A welding robot's elbow casing turns on axis A and carries the forearm's roll gearbox on axis B. Datum: X forward, Y left, Z up from A. A runs along Y; B runs along X at Z 100.

On A: a reducer (120 mm spigot, twelve M6 on 131 mm) against Y 62, and its motor (80 mm spigot, four M6 on 100 mm) against Y 40.

Round B, as (Y, Z) from B: the gearbox against X 102, with M6 at (62, 46), (56, −56), (−22, 80), (−4, −81), (−126, 78), (−110, −70); 6 mm dowels at (34, −76), (−70, 82); bearings 16×5 at (−96, −19.8) and 22×7 at (−56.4, −46); a 52×7 seal and 44 mm cable way on B. A like motor, three screws, sits against X 88 at (−92, 26).

Also round A, as (X, Z) from A: a stop plate against Y 62, with M8 at (−18.6, 84), (−22.3, 100.6). The lower arm's 25 mm buffer swings past at 88 mm from A, its end at Y 66. Against Y 40, a cable bracket with M6 at (−56, 94), (14, 94), a cable clip's M5 at (30, 112), and M6 grease screws at (0, −53), (53, 0). In the side at Y −141, three spare M6 at X 95, Z 60, 100 and 140.

Peak torque about A: 412 N m. Spatter; 2,000 yearly.

Two flat walls do the work. A 22 mm web fills the space between reducer and motor on axis A, and a 14 mm plate at right angles fills the space between gearbox and second motor. A rib and a gusset brace the corner.

The casing is swung by the arm, so it is aluminium A356. At 2,000 a year a steel mould pays. Everything is drafted from one parting plane at Y 42, so the mould opens along Y and needs no core. The faces on axis A carry 3 mm of stock for milling. Those round B carry up to 6, as the draft takes part of it.

Twelve M6 at 8 kN each, with a friction of 0.15 at 65.5 mm, hold 940 N m against the 412 N m peak.

The bearing seats are 0.01 mm loose, so the gearbox's shafts slide home by hand. The two dowel holes are reamed in the same set-up as these seats, because they decide how the gears mesh.

The part in CadQuery (millimetres):

```python
"""Elbow casing."""

import math
import cadquery as cq


def polar(radius, angle, centre=(0, 0)):
    return (centre[0] + radius * math.cos(math.radians(angle)), centre[1] + radius * math.sin(math.radians(angle)))


def ring(radius, count, start=0, centre=(0, 0)):
    return [polar(radius, start + 360 * k / count, centre) for k in range(count)]


def heading(a, b):
    return math.degrees(math.atan2(b[1] - a[1], b[0] - a[0]))


def rounded(*corners):
    """An outline is a list of circles (u, v, r) that a belt runs round anticlockwise, r < 0 in a hollow. This gives it for a polygon with corner radii."""
    if sum(a[0] * b[1] - a[1] * b[0] for a, b in zip(corners, corners[1:] + corners[:1])) < 0:
        corners = corners[::-1]
    circles = []
    for k, (u, v, r) in enumerate(corners):
        way_in, way_out = heading(corners[k - 1], (u, v)), heading((u, v), corners[(k + 1) % len(corners)])
        turn = (way_out - way_in + 180) % 360 - 180
        r = math.copysign(r, turn)
        circles.append((*polar(r / math.cos(math.radians(turn / 2)), way_in + turn / 2 + 90, (u, v)), r))
    return circles


def oblong(u0, u1, v0, v1, r=0):
    return rounded((u0, v0, r), (u1, v0, r), (u1, v1, r), (u0, v1, r))


def centres(stage):
    """A spur stage is (module, pinion, wheel)."""
    return stage[0] * (stage[1] + stage[2]) / 2


ELBOW_RISE = 100
PITCH = {3: 0.5, 4: 0.7, 5: 0.8, 6: 1, 8: 1.25, 10: 1.5, 12: 1.75, 16: 2}
STOCK = 3  # on the machined faces of castings
DRAFT = 1.2
LEAD_IN = 0.5
REAM = (0.2, 0.7)  # the drill before a reamer is this much thinner and deeper
SLIDING = 0.01  # the outer ring of a layshaft's bearing is this much loose in its seat, and goes home by hand
MEDIUM = dict(circle=100, screw=6, spigot=80, pilot=5)
RV3 = dict(spigot=120, screws=ring(65.5, 12, 15))
RV_PILOT = 4
FIRST_STAGE = (1, 20, 72)
SECOND_STAGE = (1, 19, 76)
J4_STAGE = (1.5, 17, 80)
JOURNAL = 8
FIRST_BEARING, SECOND_BEARING = (JOURNAL, 16, 5), (JOURNAL, 22, 7)  # 688 and 608
J3_STOP = dict(screw=8)
J3_SEAT, J3_FACE, ELBOW_PARTING = 40, 62, 42
WEB = [(0, -88, 14), (29, -89, -14), (0, 0, 79), (92, 20, 12), (90, 140, 14), (-61, 92, 18), (-58, -64, 14), (-38, -97, -24)]
GUSSET = [(44, -56, 6), (99, -11, 6), (96, 24, 6), (50, 20, 6)]
J3_PORTS, J3_STOP_SCREWS = [(0, -53), (53, 0)], [polar(86, 102.5), polar(103, 102.5)]
J4_SEAT = 88
J4_SPLIT = 102
GEAR_CASE_SCREWS = [(62, 46), (56, -56), (-22, 80), (-4, -81), (-126, 78), (-110, -70)]
J4_MOTOR = (-92, 26)
J4_FIRST = polar(centres(FIRST_STAGE), 265, J4_MOTOR)
_span = math.hypot(*J4_FIRST)
J4_SECOND = polar(centres(J4_STAGE), heading((0, 0), J4_FIRST)
                  + math.degrees(math.acos((_span ** 2 + centres(J4_STAGE) ** 2 - centres(SECOND_STAGE) ** 2) / (2 * _span * centres(J4_STAGE)))))
SIDE_HOLES, SIDE_SEAT, SIDE_FLAT = [(95, ELBOW_RISE + z) for z in (-40, 0, 40)], -141, oblong(66, 118, -50, 50, 9)
J4_MOTOR_SCREWS = ring(MEDIUM["circle"] / 2, 4, 45, J4_MOTOR)[:3]
ELBOW_BRACKET_SCREWS = [(-56, 94), (14, 94)]
J4_AXIS = (0, ELBOW_RISE)
TOOLING_HOLES = [(0, -88), (68, 62), (68, 128)]
GEAR_CASE_DOWELS = [(34, -76), (-70, 82)]
J4_CABLE_WAY = 44
WRIST_TRUNK = 10
SPINDLE_CLIP = 30


def left(y): return cq.Plane((0, y, 0), (1, 0, 0), (0, 1, 0))


def right(y): return cq.Plane((0, y, 0), (1, 0, 0), (0, -1, 0))


def front(x): return cq.Plane((x, 0, 0), (0, 1, 0), (1, 0, 0))


def rear(x): return cq.Plane((x, 0, 0), (0, 1, 0), (-1, 0, 0))


def offset(plane, height):
    return cq.Plane(plane.toWorldCoords((0, 0, height)), plane.xDir, plane.zDir)


def spot(plane, point):
    """A point of a plane by the piece's own two coordinates, whichever way the plane faces."""
    return (point[0], point[1] * math.copysign(1, sum(plane.yDir.toTuple())))


def belt(circles):
    """For each circle of an outline: where the belt runs on, its middle, and where it runs off."""
    pairs = zip(circles, circles[1:] + circles[:1])
    normals = [heading(a, b) - math.degrees(math.acos((a[2] - b[2]) / math.dist(a[:2], b[:2]))) for a, b in pairs]
    arcs = []
    for k, (u, v, r) in enumerate(circles):
        sweep = (normals[k] - normals[k - 1]) % 360 - 360 * (r < 0)
        arcs.append([polar(r, normals[k - 1] + sweep * f, (u, v)) for f in (0, 0.5, 1)])
    return arcs


def sketch(plane, circles, grow=0):
    arcs = [[spot(plane, p) for p in arc] for arc in belt(grown(circles, grow))]
    outline = cq.Workplane(plane).moveTo(*arcs[0][0])
    for arc, following in zip(arcs, arcs[1:] + arcs[:1]):
        if math.dist(arc[0], arc[2]) > 1e-6:
            outline = outline.threePointArc(arc[1], arc[2])
        outline = outline.lineTo(*following[0])
    return outline.close()


def prism(plane, circles, height):
    return sketch(plane, circles).extrude(height)


def pad(plane, circles, height, edge=0):
    """A drafted boss that stands on a plane, its far edge rounded."""
    foot = sketch(plane, circles).val()
    top = sketch(offset(plane, height), circles, -height * math.tan(math.radians(DRAFT))).val()
    body = cq.Workplane(obj=cq.Solid.makeLoft([foot, top], True))
    if edge:
        body = body.faces(cq.selectors.DirectionMinMaxSelector(plane.zDir)).edges().fillet(edge)
    return body


def parted(plane, circles, above, below, edges=(0, 0)):
    """A body drafted both ways from a parting plane."""
    under = cq.Plane(plane.origin, plane.xDir, plane.zDir * -1)
    return pad(plane, circles, above, edges[0]).union(pad(under, circles, below, edges[1]))


def blend(body, radius):
    """Fillets the sharp inside corners of a casting."""
    solid = body.solids().val()

    def inside_corner(edge):
        middle = edge.positionAt(0.5)
        n = [face.normalAt(middle) for face in edge.ancestors(solid, "Face").Faces()]
        return n[0].dot(n[-1]) < 0.95 and solid.isInside(middle + (n[0] - n[-1]) * 0.05)

    return body.edges().filter(inside_corner).fillet(radius)


def spun(plane, points, profile):
    """Bodies of revolution from (diameter, z) corners."""
    body = cq.Workplane("XZ").polyline([(d / 2, z) for d, z in profile]).close().revolve(360, (0, 0, 0), (0, 1, 0)).val()
    return cq.Workplane(plane).pushPoints([spot(plane, p) for p in points]).eachpoint(lambda place: body.moved(place), True)


def bore(plane, points, d, depth, fit=True):
    """A bore down from a plane; one that fits has a lead-in."""
    mouth = [(d, -LEAD_IN), (d + 2 * LEAD_IN, 0)] if fit else [(d, 0)]
    return spun(plane, points, [(0, -depth), (d, -depth), *mouth, (0, 0)])


def drill(plane, points, d, depth, ream=False):
    core, drilled = (round(d - REAM[0], 1), depth + REAM[1]) if ream else (d, depth)
    return spun(plane, points, [(0, -drilled - 0.18 * core), (core, -drilled), *[(core, -depth), (d, -depth)] * ream, (d, 0), (0, 0)])


def tap(plane, points, d, depth, drilled=None):
    core, drilled = d - PITCH[d], drilled or depth + 2 * PITCH[d]
    return spun(plane, points, [(0, -drilled - 0.18 * core), (core, -drilled), (core, -depth), (d, -depth), (d, 0), (0, 0)])


def motor_seat(body, plane, centre, motor, screws, throat, depth):
    """Spigot bore with room for an O-ring, throat and screw holes."""
    spigot_depth = motor["pilot"] + 2.5
    return (
        body
        .cut(bore(plane, [centre], motor["spigot"], spigot_depth))
        .cut(bore(offset(plane, -spigot_depth), [centre], throat, depth - spigot_depth, fit=False))
        .cut(tap(plane, screws, motor["screw"], 1.5 * motor["screw"]))
    )


def shaft_bearings(body, plane, points):
    """Seats for the bearings of a first and a second shaft, relieved under the inner ring."""
    for centre, (_, outer, wide) in zip(points, (FIRST_BEARING, SECOND_BEARING)):
        body = body.cut(bore(plane, [centre], outer + SLIDING, wide))
        body = body.cut(bore(offset(plane, -wide), [centre], outer - 2, 0.5, fit=False))
    return body


def shifted(points, by):
    return [(p[0] + by[0], p[1] + by[1], *p[2:]) for p in points]


def grown(circles, by):
    return [(u, v, r + by) for u, v, r in circles]


def clip_screw(d):
    """How far a cable clip's screw stands beside the bundle."""
    return d / 2 + 7


def elbow_casing_pattern():
    body = (
        parted(left(ELBOW_PARTING), oblong(J4_SEAT - 6, J4_SPLIT + 6, 6, 198, 5), 50, 190)
        .intersect(prism(front(70), shifted(rounded((80, -95, 37), (80, 99, 37), (-143, 97, 30), (-143, -52, 30), (-104, -93, 30)), J4_AXIS), 50))
        .union(parted(left(ELBOW_PARTING), WEB, J3_FACE + STOCK - ELBOW_PARTING, ELBOW_PARTING - J3_SEAT + STOCK, (5, 3)))
        .union(pad(right(ELBOW_PARTING), oblong(62, 92, 26, 40, 5), 110, 2))  # stiffening rib
    )
    return blend(body, 5).union(parted(left(ELBOW_PARTING), GUSSET, 14, 3.5, (3, 2)))


casing = (
    elbow_casing_pattern()
    .cut(prism(left(J3_FACE), oblong(-95, 80, -118, 170, 11), STOCK + 1))  # J3 reducer face
    .cut(cq.Workplane(left(J3_FACE)).circle(206 / 2).extrude(20))  # way for the buffer
    .cut(bore(left(J3_FACE), [(0, 0)], RV3["spigot"], RV_PILOT + 1.6))  # J3 reducer spigot
    .cut(bore(left(J3_FACE - RV_PILOT - 1.6), [(0, 0)], 90, 5, fit=False))  # planet room
    .cut(drill(left(J3_FACE), TOOLING_HOLES, 7, 27))
    .cut(tap(left(J3_FACE), RV3["screws"], 6, 15))
    .cut(tap(left(J3_FACE), J3_STOP_SCREWS, J3_STOP["screw"], 14))
    .cut(prism(right(J3_SEAT), rounded((-95, -62, 11), (60, -62, 11), (60, 160, 11), (-95, 160, 11)), STOCK + 1))  # J3 motor seat
)
casing = motor_seat(casing, right(J3_SEAT), (0, 0), MEDIUM, ring(MEDIUM["circle"] / 2, 4, 45), 44, 13)
casing = (
    casing
    .cut(tap(right(J3_SEAT), J3_PORTS, 6, 10, 18))
    .cut(tap(right(J3_SEAT), ELBOW_BRACKET_SCREWS, 6, 12))
    .cut(tap(right(J3_SEAT), [(SPINDLE_CLIP, ELBOW_RISE + clip_screw(WRIST_TRUNK))], 5, 12))
    .cut(prism(right(SIDE_SEAT), shifted(SIDE_FLAT, J4_AXIS), 4))  # side seat
    .cut(tap(right(SIDE_SEAT), SIDE_HOLES, 6, 7, 8.6))
    .cut(cq.Workplane(front(J4_SPLIT)).rect(2000, 2000).extrude(30))  # gear case face
    .cut(bore(front(J4_SPLIT), [J4_AXIS], 52, 8))  # spindle seal
    .cut(bore(front(J4_SPLIT - 8), [J4_AXIS], J4_CABLE_WAY, 14, fit=False))  # cable way
)
casing = shaft_bearings(casing, front(J4_SPLIT), shifted([J4_FIRST, J4_SECOND], J4_AXIS))
motor = shifted([J4_MOTOR], J4_AXIS)[0]
casing = (
    casing
    .cut(tap(front(J4_SPLIT), shifted(GEAR_CASE_SCREWS[:2], J4_AXIS), 6, 15.6, 17.2))
    .cut(tap(front(J4_SPLIT), shifted(GEAR_CASE_SCREWS[2:], J4_AXIS), 6, 23))
    .cut(drill(front(J4_SPLIT), shifted(GEAR_CASE_DOWELS, J4_AXIS), 6, 9, ream=True))
    .cut(prism(rear(J4_SEAT), oblong(motor[0] - 66, motor[0] + 47, motor[1] - 47, motor[1] + 47, 9), 7))  # J4 motor seat
)
casing = motor_seat(casing, rear(J4_SEAT), motor, MEDIUM, shifted(J4_MOTOR_SCREWS, J4_AXIS), 30, 14.5)

result = casing
```
